- Hangs a small gear motor from the roof of a sealed, dry box in a pool robot.
- Datum: the gearbox's front face and shaft axis; "ahead" is the way the shaft points.
- Gearbox: 36 mm diameter, centring boss 22 x 2.5, four M3 holes 7 deep on a 28 mm circle, at 45 degrees to the vertical.
- Roof: two bosses end 19 mm above the axis, 12 mm ahead of the face and 14.5 mm to each side, with pilots for 2.9 mm screws.
- A 22 mm gear sits on the shaft, 9 to 17 mm ahead. Its partner, 34 mm across, turns beside and slightly below it.
- Room to the sides: the partner's 8 mm shaft runs back past the bracket and the gearbox, 25 mm beside the axis. On the other side the box's wall is 19.8 mm from the axis at the height of the bosses' ends.
- Loads: 1.5 N m at stall, with 150 N nearly vertical on the gear; the motor weighs 0.38 kg. In a fall, ribs of the box over and under the motor's tail, 85 mm behind the face, catch it after 0.25 mm.
- Air up to 60 °C. Build rate: 30,000 a year.

The motor's face is upright and the roof is level, so the simplest bracket is an angle. It is stamped from 2 mm galvanised sheet, which is enough in dry air, and 30,000 a year pays for the die.

The foot turns forward, over the gear. The roof screws are then 12 mm ahead of the face and the middle of the gear is 13 mm ahead, so the 150 N barely pries on them. In the upright it makes 2 N m, about 77 MPa. The stall torque adds 1.5 N m / 29 mm = 52 N on one screw.

A 22.1 mm hole centres the gearbox. Between it and separate screw holes only about 1.4 mm of metal would remain, less than the sheet's thickness and poor to punch. The four screw holes are therefore slots that open into the centre hole. The inside bend radius is 2 mm, and the free corners are rounded by 3.

The part in CadQuery (millimetres):

```python
"""Motor bracket. The upright stands on the gear motor's face, z = 0; y is up, and the foot turns to +z."""

import math
import cadquery as cq

SIDES = (1, -1)
WHEELBASE, REAR_Z, FRONT_Z = 248.5, 54, 48.5
SPAN = math.hypot(WHEELBASE, REAR_Z - FRONT_Z)
TILT = -math.degrees(math.asin((REAR_Z - FRONT_Z) / SPAN))
WET_MODULE, PINION_TEETH, RING_TEETH = 1.5, 16, 48
DRY_MODULE, MOTOR_TEETH, SHAFT_TEETH = 1, 20, 32
SHAFT_ANGLE, MOTOR_ANGLE = TILT - 20, 165
WET_CENTRES, DRY_CENTRES = WET_MODULE * (RING_TEETH - PINION_TEETH) / 2, DRY_MODULE * (MOTOR_TEETH + SHAFT_TEETH) / 2
SHAFT_Y = WET_CENTRES * math.cos(math.radians(SHAFT_ANGLE))
SHAFT_Z = REAR_Z + WET_CENTRES * math.sin(math.radians(SHAFT_ANGLE))
MOTOR_X = -38
MOTOR_Y = SHAFT_Y + DRY_CENTRES * math.cos(math.radians(MOTOR_ANGLE))
MOTOR_Z = SHAFT_Z + DRY_CENTRES * math.sin(math.radians(MOTOR_ANGLE))
BRACKET_T, BRACKET_R, BRACKET_TOP, BRACKET_HALF, BRACKET_FOOT, BRACKET_DROP = 2, 2, 71, 19, 19, 16
BRACKET_SCREWS = [(MOTOR_X - 12, MOTOR_Y + s * 14.5) for s in SIDES]
GM_BOSS = 22  # centring boss diameter
GM_PCD = 28  # bolt circle
GM_N = 4  # tapped holes
GM_MS = 3  # thread of the holes

top, t, r = BRACKET_TOP - MOTOR_Z, BRACKET_T, BRACKET_R

bracket = (
    cq.Workplane("YZ")
    .moveTo(-BRACKET_DROP, 0)
    .lineTo(top - r - t, 0)
    .tangentArcPoint((top, r + t), relative=False)
    .lineTo(top, BRACKET_FOOT)
    .lineTo(top - t, BRACKET_FOOT)
    .lineTo(top - t, t + r)
    .tangentArcPoint((top - t - r, t), relative=False)
    .lineTo(-BRACKET_DROP, t)
    .close()
    .extrude(BRACKET_HALF, both=True)
    .edges("(|Z and <Y) or (|Y and >Z)")
    .fillet(3)
)

boss = cq.Workplane("XY").circle(GM_BOSS / 2 + 0.05).extrude(t)
slots = (
    cq.Workplane("XY")
    .polarArray(GM_PCD / 2 - 2, 45, 360, GM_N)
    .slot2D(4 + GM_MS + 0.2, GM_MS + 0.2)
    .extrude(t)
)
screws = (
    cq.Workplane("XZ", origin=(0, top, 0))
    .pushPoints([(y - MOTOR_Y, MOTOR_X - x) for x, y in BRACKET_SCREWS])
    .circle(3.1 / 2)
    .extrude(t)
)

result = bracket.cut(boss.union(slots)).cut(screws)
```
